This part joins a wheel reducer to a robot's chassis and carries the motor behind it. Stations run from the chassis face, plus toward the wheel.

- Chassis: bore 100 H7, six M6 on a 116 mm circle, first at 0°.
- Two steel reducer rings, 90 mm across, fill +1.5 to +57 and meet at +41.5. Twelve M4 screws on an 82 mm circle, first at 23°, pull them back; their tips reach -9. Locking compound seals their threads, and bonded seals lie under their heads. A 4 mm dowel at 98° on that circle, pressed into this part, reaches +8 and lines up the rear ring.
- Behind the rings, a 72 mm bearing cup reaches -1.9, a turning 62 mm shim -5.4 and a 56 mm hub -7.4.
- Motor: face at -12, spigot 60 mm across and 4 high with an O-ring round it, four M5 screws on an 85 mm circle at 45°, 9 mm past its face.

Loads are 3 kN radial at +58.5 and 63 N m. Grease must stay in and splashes out. We need 2,000 a year.

The part must centre on the chassis, the rings and the motor at once, so it is turned from 6061-T6, with ring bore and motor pilot bored in one chucking.

A 12 mm flange of 128 mm diameter takes the six 6.6 mm holes. The barrel is 99.96 mm for the chassis bore, with a 5 mm wall round the 90 mm ring bore. From +35 it tapers to 93 mm at +48. An O-ring groove at +43 to +45 seals on the front ring; the wall outside it is only 1.15 mm.

The rings stand on a floor at +1.5. There the M4 threads run right through, tapped from behind, where the barrel is not in the way. The screws hold over 10.5 mm, and their locking compound keeps grease from creeping out along the threads. The M5 holes are blind and leave 1.9 mm of floor, so no grease escapes there.

A 73 mm pocket back to -6 clears cup and shim, and the 60 mm motor pilot behind it clears the hub.

CAD program (build123d, mm):

```python
"""Flange housing."""

import math
from build123d import *

EDGE = 0.5  # lead-in chamfers
PILOT_PLAY = 0.04  # comes off each spigot's diameter
PRESS = 0.02
PITCH = {3: 0.5, 4: 0.7, 5: 0.8, 6: 1.0}
CLEAR = {3: 3.4, 4: 4.5, 5: 5.5, 6: 6.6}
HOLE_EDGE = 0.3  # countersink of the holes in the chassis face
FLANGE_D, FLANGE_T = 128, 12
CHASSIS_PCD, CHASSIS_HOLES = 116, 6  # chassis face: six M6
BARREL_D, CONE_AT, BARREL_END_AT, BARREL_END_D = 100 - PILOT_PLAY, 35, 48, 93  # the barrel centres in the chassis' bore of 100 H7
RING_D = 90  # the reducer's rings, and the barrel's bore
FLOOR_AT, POCKET_D, POCKET_AT = 1.5, 73, -6
MOTOR_SPIGOT_D = 60
MOTOR_PCD, MOTOR_THREAD = 85, 10.3
BARREL_GROOVE_D = 92.3
BARREL_GROOVE_W = 2
BARREL_GROOVE_AT = 43
RING_PCD = 82
RING_SCREWS = 12
RING_SCREW_TURN = 23
DOWEL_D = 4
RING_DOWEL_TURN = 98
DOWN = (Align.CENTER, Align.CENTER, Align.MAX)


def polar(radius, angle):
    return radius * math.cos(math.radians(angle)), radius * math.sin(math.radians(angle))


def circle_of(pcd, turns):
    return [polar(pcd / 2, turn) for turn in turns]


def evenly(count, first=0):
    return [first + 360 * k / count for k in range(count)]


CHASSIS_SPOTS = circle_of(CHASSIS_PCD, evenly(CHASSIS_HOLES))
RING_SPOTS = circle_of(RING_PCD, evenly(RING_SCREWS, RING_SCREW_TURN))
RING_DOWEL_SPOT = polar(RING_PCD / 2, RING_DOWEL_TURN)
MOTOR_SPOTS = circle_of(MOTOR_PCD, evenly(4, 45))


def half_section(*contours):
    """The half section of a round piece, from contours of (diameter, z) that all run the same way."""
    points = contours[0] + (contours[1][::-1] if len(contours) > 1 else [(0, contours[0][-1][1]), (0, contours[0][0][1])])
    with BuildSketch(Plane.XZ) as sketch:
        with BuildLine():
            Polyline(*[(d / 2, z) for d, z in points], close=True)
        make_face()
    return sketch.sketch


def outside(d, low, high, first=EDGE, last=EDGE):
    """An outer diameter from low to high, with a chamfer at either end."""
    return [*([(d - 2 * first, low)] if first else []), (d, low + first), (d, high - last), *([(d - 2 * last, high)] if last else [])]


def inside(d, low, high, first=EDGE, last=EDGE):
    """A bore from low to high, with a chamfer at either end."""
    return [*([(d + 2 * first, low)] if first else []), (d, low + first), (d, high - last), *([(d + 2 * last, high)] if last else [])]


def sink(d, depth):
    """A flat-bottomed hole, downward from each location."""
    Cylinder(d / 2, depth, align=DOWN, mode=Mode.SUBTRACT)


def countersink(d):
    """A 90 degree cone, downward from each location."""
    Cone(0, d / 2, d / 2, align=DOWN, mode=Mode.SUBTRACT)


def drilled_depth(m, thread):
    return round(thread + 1.5 * PITCH[m] + 0.1, 1)


def tapped(m, thread):
    """A blind tapped hole, downward from each location."""
    sink(m, thread)
    sink(m - PITCH[m], drilled_depth(m, thread))


def from_above(spots, z):
    return Locations(*[(x, y, z) for x, y in spots])


def from_below(spots, z):
    return Locations(*[Location((x, y, z), (180, 0, 0)) for x, y in spots])


FLANGE_OUTSIDE = outside(FLANGE_D, -FLANGE_T, 0) + [(BARREL_D, 0), (BARREL_D, CONE_AT), (BARREL_END_D, BARREL_END_AT)]
FLANGE_INSIDE = inside(MOTOR_SPIGOT_D, -FLANGE_T, POCKET_AT) + inside(POCKET_D, POCKET_AT, FLOOR_AT, first=0) + inside(RING_D, FLOOR_AT, BARREL_END_AT, first=0)

with BuildPart() as housing:
    revolve(half_section(FLANGE_OUTSIDE, FLANGE_INSIDE), axis=Axis.Z)
    with Locations((0, 0, BARREL_GROOVE_AT + BARREL_GROOVE_W)):
        sink(BARREL_GROOVE_D, BARREL_GROOVE_W)  # O-ring groove
    with from_above(CHASSIS_SPOTS, 0):
        sink(CLEAR[6], FLANGE_T)
        countersink(CLEAR[6] + 2 * HOLE_EDGE)
    with from_above(RING_SPOTS, FLOOR_AT):
        sink(4, FLOOR_AT + FLANGE_T)  # tapped from behind, where the barrel is not in the way
    with from_above([RING_DOWEL_SPOT], FLOOR_AT):
        sink(DOWEL_D - PRESS, FLOOR_AT + FLANGE_T)
    with from_below(MOTOR_SPOTS, -FLANGE_T):
        tapped(5, MOTOR_THREAD)

result = housing.part
```
